- Backbone of a blade that levels wet mortar on a wall in strips 1.3 m wide.
- Datum: middle of its lower edge.
- 3 mm stainless strips are screwed flat onto its lower and upper edges, with nine screws each at 152 mm pitch. They do the scraping.
- Behind it, two 15 mm hinge lugs stand 128 mm to each side. Their M6 threads are 47 and 87 mm up. A 15 mm drive lug stands 55.5 mm to the near side, with M6 threads 41 and 81 mm up.
- Load: 295 N square to its face, spread along its length, and 10 kg of clinging mortar.
- Its front meets mortar, so nothing may stand out there.
- One person lifts it off with strips and lugs: 15 kg at most. 200 a year.

The threads in its edges decide the thickness: at 15 mm an M5 has 5 mm of metal on both sides, at 10 mm only 2.5 mm. Strength doesn't decide it. Each end overhangs its hinge lug by 522 mm, and its share of the 295 N makes 31 N m there, or about 6 MPa. Steel of the same size would weigh 23 kg, aluminium 7.9.

So it is a sawn length of 6061 flat bar, 150 x 15 x 1,300 mm, drilled in a jig.

The strips are screwed straight into the edges. Nine M5 threads, 15 mm deep, run along each. The strips are the wearing parts and come off without touching the plate.

The six lug screws enter from the front. Their holes are countersunk for M6 heads, which lie flush and give the mortar little to grip.

The model, in build123d:

```python
"""Blade plate."""

from math import radians, tan
from build123d import *

UP = (0, 0, 1)
DOWN = (0, 0, -1)
REAR = (1, 0, 0)
FRONT = (-1, 0, 0)
FAR = (0, 1, 0)
SIDES = (-1, 1)
ON_BASE = (Align.CENTER, Align.CENTER, Align.MIN)
PITCH = {3: 0.5, 4: 0.7, 5: 0.8, 6: 1, 8: 1.25, 10: 1.5, 12: 1.75, 16: 2}
CLEAR = {3: 3.4, 4: 4.5, 5: 5.5, 6: 6.6, 8: 9, 10: 11, 12: 12.5}
SUNK_HEAD = 13.4  # ISO 10642 M6
BLOCK = {20: (44, 77.5, 50.5, 30, 4.6, 32, 36), 15: (34, 74, 58, 28, 4.6, 26, 26)}  # guide blocks of two sizes; the carriage that bears the blade has the second, and only its height, 28, is used here, to place the hinge lugs
RAIL_SEAT, BLOCK_SEAT = 1, 4  # how deep the carriage's rail and guide block are let into their seats; this too places the hinge lugs
BAR = 30
BAR_Y = 99
BAR_OUT = BAR_Y + BAR / 2
CHEEK_Y = BAR_OUT - RAIL_SEAT + BLOCK[15][3] - BLOCK_SEAT
BLADE_L = 1300
BLADE_H = 150
BLADE_T = 15
BLADE_Z = 1775
STRIP_SCREWS_Y = [152 * k for k in range(-4, 5)]
HINGE_Z = 1852
BUSH_FLANGE = 1
END_PLAY = 0.5
BLADE_LUG_T, BLADE_LUG_SCREWS = 15, (-30, 10)
BLADE_LUG_Y = CHEEK_Y - BUSH_FLANGE - END_PLAY - BLADE_LUG_T / 2
HORN_PIN_Z = HINGE_Z - 32
HORN_SCREWS = (-4, 36)
TILT_Y = -56
HORN_Y = TILT_Y + BUSH_FLANGE / 2
BLADE_SCREWS = [(s * BLADE_LUG_Y, HINGE_Z + z) for s in SIDES for z in BLADE_LUG_SCREWS] + [(HORN_Y, HORN_PIN_Z + z) for z in HORN_SCREWS]


def at(x, y, z, way=UP, across=None):
    """A place whose z axis points along way."""
    return Location(Plane((x, y, z), x_dir=across or (FAR if way[0] else REAR), z_dir=way))


def blind_threads(spots, way, size, depth):
    """Tapped holes; the tap drill goes three pitches further and leaves its point."""
    core, end = (size - PITCH[size]) / 2, depth + 3 * PITCH[size]
    with Locations(*[at(*spot, way) for spot in spots]):
        Cylinder(size / 2, depth, align=ON_BASE, mode=Mode.SUBTRACT)
        Cylinder(core, end, align=ON_BASE, mode=Mode.SUBTRACT)
        with Locations((0, 0, end)):
            Cone(core, 0, core / tan(radians(59)), align=ON_BASE, mode=Mode.SUBTRACT)


with BuildPart() as plate:
    Box(BLADE_T, BLADE_L, BLADE_H, align=ON_BASE)
    blind_threads([(0, y, 0) for y in STRIP_SCREWS_Y], UP, 5, 15)
    blind_threads([(0, y, BLADE_H) for y in STRIP_SCREWS_Y], DOWN, 5, 15)
    with Locations(*[at(-BLADE_T / 2, y, z - BLADE_Z, FRONT) for y, z in BLADE_SCREWS]):
        CounterSinkHole(CLEAR[6] / 2, SUNK_HEAD / 2 + 0.1, BLADE_T, 90)

result = plate.part
```
